A plastic cap closes the rear of a robot's wrist joint, and the joint between them has to keep out dust and splashes (IP54) at 0 to 45 °C, and be opened for service. The housing's rim is Ø80 outside and Ø73 inside, with four bosses 7 mm wide on Ø70 that reach inward to Ø63; the cap is Ø77.4, with a flat 0.6 mm deep at its moulding gate, midway between two bosses, and stands on four Ø4.5 collars on Ø70, which hold it 0.7 mm off the rim. We need 3,000 a year.

Four small screws in a plastic cap can't press hard rubber evenly, so I use closed-cell foam, which seals at a light squeeze. The sheet is 1 mm thick and the collars stop the cap at 0.7 mm, a squeeze of 30 % that doesn't depend on how hard the screws are driven.

One flat ring does the work, cut on a steel-rule die. Outside it follows the cap at Ø77.4, which gives 2.2 mm of contact on the plain rim. At the cap's flat 1.6 mm is left, still more than round the screws. Inside it goes in to Ø63, so that it covers the bosses completely; between them the foam simply overhangs.

Four Ø4.5 holes fit round the collars. They leave about 1.2 mm of foam on each boss round every screw, and they also locate the ring while the cap is put on.

The part in build123d (millimetres):

```python
"""Small cap gasket."""

import math
from types import SimpleNamespace
from build123d import *

CLEARANCE = {2: 2.4, 2.5: 2.9, 3: 3.4, 4: 4.5, 5: 5.5, 6: 6.6, 8: 9}
SMALL = SimpleNamespace(
    name="Small", d=80, rim=96, port_z=53, port_x=49, blend=7,
    cap_h=4, cap_d=62, cap_circle=70, cap_m=2.5,
    room=73, port_wall=10, port_hole=28, web=5, boss=7,
    m=3, count=8, thread=7, out_circle=44, fix_circle=64, gear_screw=16,  # size 14 gear faces
    link_circle=64, link_screw=10,
    hold_m=2, hold_screw=10, gear_dowel=16,
    pilot=34, flange_d=70, flange_t=3, hub=16, hub_l=9, seal_w=3, nose_seal=(14, 20, 3),
    tube=11, tube_bore=8, tube_bearing=(10, 15, 4), tube_bearing_name="6700",
    size=14, gear_d=70, spline_d=50, spline_top=10, cup=35, rollers=50, race=54, race_top=23, brim_top=25.5,
    mount_top=29.5, barrel=57.5, barrel_top=51, nose=32, plate_top=56.5,
    stator=48, rotor=29, stack_z=32.5, stack=12, rotor_hub=12, coil=3.5, coil_gap=1.5,
    bearing=(17, 26, 5), bearing_name="6803", inner_ring=19.9, front_z=19, rear_z=48.5, shaft_seal=(17, 28, 4),
    shaft_bore=12, shaft_end=16, flats=14.5, rotor_seat=19.5, collar=22, puller_circle=20,
    brake_d=46, brake_h=12, brake_circle=40, brake_screw=16, brake_seat=0, plate_circle=53, plate_screw=10,
    motor_ring=32, out_ring=25, tracks=(14.4, 11.2), pillar=24, pillar_af=4, board_d=62,
    inlet_place=(25.8, 12), inlet_poles=7,
    riser=33, plug_r=25.5, inner_plug_r=(9.5, 11), wire=1.2, supply_plug="XH", supply_poles=6, motor_plug="XH", pin_hole=1)
GASKET_FREE = 1
SKIRT = 1
CAP_PLAY = 0.6


def around(r, angle, z=0):
    return (r * math.cos(math.radians(angle)), r * math.sin(math.radians(angle)), z)


def circle_of(diameter, count, start=0, z=0):
    return [around(diameter / 2, start + 360 * k / count, z) for k in range(count)]


def cap_circle(s, z=0):
    return circle_of(s.cap_circle, 4, 45, z)


def cap_edge(s):
    return s.d - 2 * SKIRT - CAP_PLAY


def cap_collar(s):
    """The cap stands on four collars round its screws, which limit the gasket's squeeze."""
    return CLEARANCE[s.cap_m] + 1.6


s = SMALL

with BuildPart() as gasket:  # closed-cell foam, drawn at its free thickness
    with BuildSketch():
        Circle(cap_edge(s) / 2)
        Circle((s.cap_circle - s.boss) / 2, mode=Mode.SUBTRACT)
        with Locations(*cap_circle(s)):
            Circle(cap_collar(s) / 2, mode=Mode.SUBTRACT)
    extrude(amount=GASKET_FREE)

result = gasket.part
```
